- Driven link of a finger that can curl round a fruit. It ends in a knee, where a coupler with two cheeks carries on to the finger.
- Datum: the drive shaft's axis; the link runs along y.
- Shaft: 6 mm m6 at y = 0, turning with the link. A gear's 2 mm clocking pin stands at y = 5.3.
- Knee: a 4 mm m6 pin at (0, 33), fixed in the cheeks. They stand 10.2 mm apart.
- At rest the coupler points to -x, and a second 4 mm pin in it stands at (-9, 33). The knee must stop there, and again after opening 12.7°, when that pin has moved towards +y.
- Peak torque 1.75 N m; up to 120 N on the stop.
- The link must be usable on both hands.
- Juice and humid air. 80 needed a year.

The knee needs a stop at both ends of a small swing. One reamed hole does both: a 6 mm hole round the coupler's 4 mm pin lets it move 2 mm at a 9 mm radius, which is 12.7°. Its centre is at (-8.94, 34.0), so the pin touches one side at rest and the other when open. No separate stop needs adjusting.

The link is 10 mm thick, to run between the cheeks with 0.1 mm a side. It is milled from 6061-T6 in two set-ups and anodised. The arm is 11 mm wide and spreads at the knee into a toe that surrounds the stop hole.

The shaft's bore is 5.97 mm for a press fit, the knee's 4.03 mm to turn. A 2.03 mm hole takes the gear's pin. Even alone, that pin would carry 1.75 / 0.0053 = 330 N, or 105 MPa in shear. Every hole goes through, so the link can be turned over for the other hand.

The model, in CadQuery:

```python
"""Driver."""

import math
import cadquery as cq

KNUCKLE_WIDTH = 11
FINGER_HALF = 5
DRIVER = 33
KNEE_STOP = 9
KNEE_STOP_HOLE = 6
FINGER_PIN = 4
DRIVER_GEAR_PIN = 5.3
GEAR_PIN_BORE = 2.03

KNEE_TRAVEL = 4 * math.degrees(math.asin((KNEE_STOP_HOLE - FINGER_PIN) / 4 / KNEE_STOP))

half, toe = KNUCKLE_WIDTH / 2, -KNEE_STOP - KNUCKLE_WIDTH / 2
outline = [
    (-half, -half),
    (half, -half),
    (half, DRIVER + half),
    (toe, DRIVER + half + 1),
    (toe, DRIVER - 3),
    (-half, DRIVER - 11),
]

driver = (
    cq.Workplane("XY")
    .workplane(offset=-FINGER_HALF)
    .polyline(outline)
    .close()
    .extrude(2 * FINGER_HALF)
)
driver = driver.edges("|Z").filter(lambda e: not 0 < e.Center().y < DRIVER - 5).fillet(5)
driver = driver.edges(cq.selectors.NearestToPointSelector((-half, DRIVER - 11, 0))).fillet(6)

# A pin of the coupler stands in the wide hole, whose two sides end the knee's travel.
angle = math.radians(180 - KNEE_TRAVEL / 2)
x, y = KNEE_STOP * math.cos(angle), KNEE_STOP * math.sin(angle)

driver = (
    driver.faces(">Z")
    .workplane(origin=(0, 0, 0))
    .pushPoints([(0, 0)])
    .hole(5.97)
    .pushPoints([(0, DRIVER)])
    .hole(4.03)
    .pushPoints([(0, DRIVER_GEAR_PIN)])
    .hole(GEAR_PIN_BORE)
    .pushPoints([(x, DRIVER + y)])
    .hole(KNEE_STOP_HOLE)
)

result = driver
```
